A 3.5 inch propeller for a small freestyle drone, turning anticlockwise seen from above.

- It must lift 3.8 N at 32,000 rpm from a motor rated at 0.045 N m, and still pull at 22 m/s.
- It sits on a 10 mm hub, is centred on a 1.5 mm pin 4 mm tall, and is driven by two M2 x 8 button-head screws (heads 3.6 x 1.2) 5 mm apart, which must enter the hub by 2.6 mm.
- The frame is 48 mm from the axis, and the next propeller's axis 99.7 mm.
- It hits branches and grass, at 0 to 40 °C.
- 4,000 a year, plus spares.

Blades that strike branches should bend before they snap, which points to polycarbonate, moulded in one piece.

Three blades reach 45 mm, 3 mm short of the frame. The pitch is about 2 inches over the outer half: 0.0508 x 533 rev/s = 27 m/s, so there is still bite at 22. In plan the chord peaks at 9.8 mm, 19 mm out.

Sections are cambered 5 %, with a round nose and a 0.25 mm trailing edge. They thin from 2.4 mm at the root to 0.9 mm from 24 mm outward, and to 0.7 mm at the tip. I stop at 0.9 so that the long thin cavity fills; a thinner blade would be more efficient.

Each blade weighs about 0.38 g, centred 21 mm out, and pulls 0.00038 x 0.021 x 3,351² = 90 N, or about 7 MPa near the root. Polycarbonate cracks from a notch, though: if the blades met the hub in sharp corners, a struck blade could snap there instead of bending. So each root runs into the hub in a hollow, above and below, with a radius of at least 0.5 mm over the middle 3 mm. Toward the blade's edges, which come near the hub's top and foot, the hollow runs out. The last 0.6 mm or so at each edge stays a plain corner, open to about 110° in plan. The hub's top edge is rounded by only 0.2 mm, which leaves the hollow room.

The hub is 6.3 mm high, and the screw heads sink 0.9 mm. That leaves 5.4 mm under them, so an M2 x 8 enters by 2.6 mm. Two pockets underneath lighten the thick hub. Its side widens toward the foot, which suits the upper mould half, but beneath the blades the lower half forms it and would catch by up to 0.1 mm. So there the side tapers 1° the other way, which leaves a step of up to 0.24 mm in the hub's side below the blade's edges. Thrust is to be tested.

CAD program (CadQuery, mm):

```python
"""Propeller CCW."""

import math
import cadquery as cq

M2_CLEAR = 2.2
PIN_D = 1.5
PROP_SCREW_PITCH = 5  # standard T-mount: 1.5 mm pin between two M2 screws
PROP_HUB_D, PROP_HUB_H, PROP_HUB_ROUND, PROP_SINK, BLADES = 11.6, 6.3, 0.2, 0.9, 3
BLADE = [(4, 3.3, -3, 5, 1, 2.4), (9, 4.4, -4.1, 5.4, 0.7, 1.4), (14, 5.1, -4.6, 5.6, 0.8, 1.15), (19, 5.6, -4.2, 5.6, 1.5, 1),
         (24, 5.7, -3.5, 5.4, 2.3, 0.9), (29, 5.5, -2.9, 5.2, 2.8, 0.9), (34, 4.7, -2.6, 4.9, 3.1, 0.9), (38.5, 3.3, -2.4, 4.6, 3.3, 0.9),
         (42, 1.6, -2.4, 4.3, 3.5, 0.9), (45, -0.6, -2.3, 4.05, 3.75, 0.7)]
TRAILING_EDGE = 0.25
AEROFOIL = [(0.015, 0.5), (0.06, 0.88), (0.15, 1), (0.3, 1), (0.5, 1), (0.7, 1), (0.8, 0.98), (0.87, 0.88), (0.94, 0.5), (1, 0)]
CAMBER = 0.05
PROP_POCKETS, PROP_POCKET_H = [(-3.2, 0), (3.2, 0)], 3.6
PROP_HOLES = [(0, -PROP_SCREW_PITCH / 2), (0, PROP_SCREW_PITCH / 2)]
HUB_TAPER = 0.12  # 1 degree over the hub's height: wider toward the foot, but narrower beneath the blades, where the lower mould half draws off
HUB_RELIEF = [(-3.6, 0), (3.9, 0), (3.6, 5.1), (-3.4, 0.8)]  # the side beneath a blade, seen from outside; its upper edge lies within the blade
# The hollows at a blade's root: place across the blade, and reach along blade and hub. They run out near the hub's top and foot.
ROOT = [(-2.6, 0.2), (-2.1, 0.42), (-1.4, 0.5), (-0.5, 0.5), (0.5, 0.5), (1.4, 0.5), (2, 0.44), (2.4, 0.28), (2.8, 0.12)]
ROOT_SINK = 0.02  # by which a hollow's ends are sunk into blade and hub


def camber_line(station, hand):
    """Trailing edge, middle and leading edge of a blade station."""
    r, lead, trail, z_lead, z_trail, _ = station
    rise = CAMBER * (lead - trail)
    return (cq.Vector(r, hand * trail, z_trail),
            cq.Vector(r, hand * (lead + trail) / 2, (z_lead + z_trail) / 2 + rise),
            cq.Vector(r, hand * lead, z_lead))


def blade_section(station, hand):
    """An aerofoil with a round nose, laid on the camber line."""
    trail, middle, lead = camber_line(station, hand)
    chord, rise, steep = trail - lead, middle.z - (trail.z + lead.z) / 2, (lead - trail).Length / abs(lead.y - trail.y)

    def flank(side):
        for x, share in AEROFOIL:
            edge = TRAILING_EDGE if x > 0.3 else 0
            yield lead + chord * x + cq.Vector(0, 0, 4 * rise * x * (1 - x) + side * steep * (edge + share * (station[-1] - edge)) / 2)
    upper, lower = list(flank(1)), list(flank(-1))
    knots = [*(-math.sqrt(x) for x, _ in reversed(AEROFOIL)), 0.0, *(math.sqrt(x) for x, _ in AEROFOIL)]
    return cq.Wire.assembleEdges([
        cq.Edge.makeSpline([*reversed(upper), lead, *lower], parameters=knots),
        cq.Edge.makeLine(lower[-1], upper[-1]),
    ])


def blade_heights(blade, x, y):
    """A blade's underside (-1) and top (1) at a place in plan."""
    column = cq.Workplane(origin=(x, y, 0)).box(0.1, 0.1, 20)
    heights = sorted(v.Z for v in blade.intersect(column).vertices().vals())
    return {-1: sum(heights[:4]) / 4, 1: sum(heights[-4:]) / 4}


def root_section(blade, side, y, reach):
    """The hollow between the hub and a blade's top (side 1) or underside (-1)."""
    z = blade_heights(blade, math.sqrt((PROP_HUB_D / 2) ** 2 - y ** 2), y)[side]
    hub_r = PROP_HUB_D / 2 + side * HUB_TAPER * (1 - (z + side * reach) / PROP_HUB_H)
    x = math.sqrt(hub_r ** 2 - y ** 2)
    corner, inside = cq.Vector(x, y, z), cq.Vector(x - 0.3, y, z - side * 0.3)
    on_hub = cq.Vector(x - ROOT_SINK, y, z + side * reach)
    on_blade = cq.Vector(x + reach, y, blade_heights(blade, x + reach, y)[side] - side * ROOT_SINK)
    hollow = cq.Edge.makeThreePointArc(on_hub, (corner + on_hub + on_blade) * (1 / 3), on_blade)
    return cq.Wire.assembleEdges([hollow, cq.Edge.makeLine(on_blade, inside), cq.Edge.makeLine(inside, on_hub)])


hand = 1

blade = cq.Workplane(obj=cq.Solid.makeLoft([blade_section(station, hand) for station in BLADE]))
roots = [[root_section(blade, side, hand * y, reach) for y, reach in ROOT] for side in (-1, 1)]
rooted_blade = blade
for sections in roots:
    rooted_blade = rooted_blade.union(cq.Workplane(obj=cq.Solid.makeLoft(sections)))

relief = (
    cq.Workplane("YZ", origin=(5, 0, 0))
    .polyline([(hand * y, z) for y, z in HUB_RELIEF])
    .close()
    .extrude(2, both=True)
    .cut(cq.Workplane(obj=cq.Solid.makeCone(PROP_HUB_D / 2 - HUB_TAPER, PROP_HUB_D / 2, PROP_HUB_H)))
)

prop = (
    cq.Workplane(obj=cq.Solid.makeCone(PROP_HUB_D / 2 + HUB_TAPER, PROP_HUB_D / 2, PROP_HUB_H))
    .faces(">Z")
    .edges()
    .fillet(PROP_HUB_ROUND)
)
angles = [360 / BLADES * i for i in range(BLADES)]
for angle in angles:
    prop = prop.cut(relief.rotate((0, 0, 0), (0, 0, 1), angle))
for angle in angles:
    prop = prop.union(rooted_blade.rotate((0, 0, 0), (0, 0, 1), angle))

seat = (
    cq.Sketch()
    .circle(2.5)
    .push(PROP_HOLES)
    .circle(1.9)
    .reset()
    .slot(PROP_SCREW_PITCH - 0.6, 2.4)
    .clean()
)
prop = prop.cut(cq.Workplane(origin=(0, 0, PROP_HUB_H)).placeSketch(seat).extrude(-PROP_SINK))
for x, y in PROP_HOLES:
    screw_hole = cq.Solid.makeCone(M2_CLEAR / 2 + 0.06, M2_CLEAR / 2 - 0.06, PROP_HUB_H, cq.Vector(x, y, 0))
    prop = prop.cut(cq.Workplane(obj=screw_hole))
prop = prop.cut(cq.Workplane().circle(PIN_D / 2).extrude(PROP_HUB_H))
for x, y in PROP_POCKETS:
    pocket = cq.Solid.makeCone(1.2, 1.12, PROP_POCKET_H, cq.Vector(x, y, 0))
    prop = prop.cut(cq.Workplane(obj=pocket))

result = prop
```
